Needed: the piece between a pool robot's pump motor and the water. The motor hangs inside a sealed plastic cover, its shaft goes out through this piece, and its 17 W of heat must go out the same way.

Heights from the motor's face, toward the water:
- Motor: 52 mm face with a 22 mm centring boss, 2 mm high; 8 mm shaft, 3,000 rpm. The motor is screwed to the cover and can clamp what lies between.
- Cover: an inner face at 3 mm. From there the opening is 46 mm wide for 4.6 mm, with a short lead-in, then 42.6 mm up to the wet side at 13 mm.
- The propeller starts at 32 mm.
- Depth 3 m, 30 kPa; chlorinated or salt water flows past at about 1 m/s.

20,000 a year.

Heat picks the material. Through about 13 mm of length and 1,200 mm² of section, 17 W needs some 600 K in plastic and about 1 K in aluminium. So it is 6061, turned from bar and hard anodised against the water.

The 52 mm flange is 3 mm thick and fills the space between motor and cover, so the motor's own screws clamp it. A recess of 22 mm, 2.5 deep, centres it on the motor.

A 42 mm spigot fills the opening up to the wet side. In the 46 mm part that leaves 2 mm all round for a 2.5 mm O-ring, and a step at the root pushes the ring past the lead-in.

A 24 mm boss rises to 19 mm, well below the propeller. Its 16 mm bore takes two 8 × 16 × 5 lip seals with grease between them. Boss and deck put about 1,600 mm² of metal in the flow. All of it is round, so two chuckings finish it.

The model, in build123d:

```python
"""Pump mount. The pump motor's face lies on z = 0, with heat paste; the other end stands in the pump's flow and takes its 17 W."""

from build123d import *

SPIGOT_D = 42
RING_SEAT = (23, 1.2, 4.6)  # for a 42 x 2.5 O-ring: radius, depth of the lead-in, depth
SEAL = (8, 16, 5)
PUMP_FACE = 154
PUMP_PILOT = 22
MOUNT = dict(d=52, flange=3, boss=24, seals=8, top=19, bore=10)  # heights count from the pump motor's face
DOME = (92, 62, 167)


def turned(*points):
    """An outline of radii and heights, revolved about z."""
    return Solid.revolve(Face(Wire.make_polygon([(r, 0, z) for r, z in points])), 360, Axis.Z)


def spigot_root(z, way):
    """The step at a spigot's root, which pushes the O-ring past the lead-in."""
    radius, lead_in, _ = RING_SEAT
    return [(radius - 0.2, z), (radius - 0.2, z + way * lead_in), (SPIGOT_D / 2, z + way * lead_in)]


def seal_bore(floor, mouth):
    """It takes two lip seals, with grease between them."""
    r = SEAL[1] / 2
    return [(r + 0.45, mouth), (r, mouth - 1), (r, floor)]


def mount_outline():
    """Radii and heights of the pump mount's outside, from the wet end down."""
    boss, spigot, deck, top = MOUNT["boss"] / 2, SPIGOT_D / 2, DOME[2] - PUMP_FACE, MOUNT["top"]
    return [(boss - 0.5, top), (boss, top - 0.5), (boss, deck), (spigot - 0.8, deck), (spigot, deck - 1.5), *spigot_root(MOUNT["flange"], 1)[::-1], (MOUNT["d"] / 2, MOUNT["flange"]), (MOUNT["d"] / 2, 0)]


PILOT_DEPTH = 2.5

pilot_r, bore = PUMP_PILOT / 2, MOUNT["bore"] / 2
inside = [(pilot_r + 0.5, 0), (pilot_r, 0.5), (pilot_r, PILOT_DEPTH), (bore, PILOT_DEPTH), (bore, MOUNT["seals"]), *seal_bore(MOUNT["seals"], MOUNT["top"])[::-1]]
with BuildPart() as mount:
    add(turned(*mount_outline(), *inside))

result = mount.part
```
